Two servos sit in a robot's thigh between a frame plate and a back plate, drawn together by one M3 screw with about 150 N. Two of these parts stand between the plates and pass the pull to the servos' flanges.

Heights are from the frame's inner face; widths are about the thigh's centre line.
- Frame: 5 mm thick, with slots that run from 2.45 to 11.1 mm from the screw's axis along the thigh, and from 6 to 9.15 mm each side of the centre line.
- Servo flange: 12 mm wide and 2.5 mm thick, lying on the frame. It must be clamped firmly.
- Servo base: at 18.5 mm. The back plate must never bear on it, or the flanges come loose.
- Back plate: 5 mm thick, notched from 2.45 to 7.95 mm from the screw's axis along the thigh, to leave a core 10 mm wide, which this part must straddle.
- Along the thigh there is room from 1.5 to 8 mm from the screw's axis.
- Twelve per robot, 6,000 a year.

The screw's pull has to go through the flanges alone, so one length matters: from the flange's upper face to the back plate. It is 16.2 mm here. The servo needs 16 mm from flange to base, so the back plate stands 0.2 mm clear of the base.

An H gives both bearing faces in one flat profile, 28.7 by 18 mm, cut by laser from 5 mm acrylic. The critical length then lies in the plane of the cut and does not depend on the sheet's thickness.

The lower notch is 12.3 mm wide and 7.5 mm deep. Its floor presses the flange, while its prongs pass beside the flange and through the frame. The upper notch, 10.3 mm wide and 5 mm deep, straddles the back plate's core. The prongs have 0.3 mm of play, so that only the notch floors bear. Their tips are chamfered by 0.5 mm to find the slots.

CAD program (build123d, mm):

```python
"""Thigh spacer. An H: one notch presses a servo's flange on the frame, the other takes the back plate. x is the height, with the frame's inner face at x = -7.2."""

from build123d import *

T = 5
PLAY = 0.3  # between cut faces, and round a bought part
END_PLAY = 0.8  # along the pivots of thigh and knee
LEAD_IN = 0.5
NUT_H = 2.4
SERVO_W = 12
FLANGE_Z = 16
FLANGE_T = 2.5
SERVO_H = 31  # to the horn's face
STAND_OFF = 0.2  # of the thigh's back plate from the servos' bases, so that its screw's whole pull goes to their flanges
FORK = SERVO_H + STAND_OFF + T + END_PLAY + NUT_H  # between the cheeks of hip and foot
BASE_Y = SERVO_H - FORK / 2  # bases of the thigh's servos
BACK_Y = BASE_Y + STAND_OFF  # the inner face of the back plate
FRAME_Y = BASE_Y - FLANGE_Z - FLANGE_T  # the face of the thigh frame that their flanges lie on
SPACER_H, SPACER_GRIP = 18, 10

start, end = FRAME_Y - T, BACK_Y + T
with BuildPart() as spacer:
    with BuildSketch() as outline:
        with Locations((start, 0)):
            Rectangle(end - start, SPACER_H, align=(Align.MIN, Align.CENTER))
            Rectangle(T + FLANGE_T, SERVO_W + PLAY, align=(Align.MIN, Align.CENTER), mode=Mode.SUBTRACT)
        with Locations((BACK_Y, 0)):
            Rectangle(T, SPACER_GRIP + PLAY, align=(Align.MIN, Align.CENTER), mode=Mode.SUBTRACT)
        ends = outline.vertices().group_by(Axis.X)
        chamfer(ends[0] + ends[-1], LEAD_IN)
    extrude(amount=T)

result = spacer.part
```
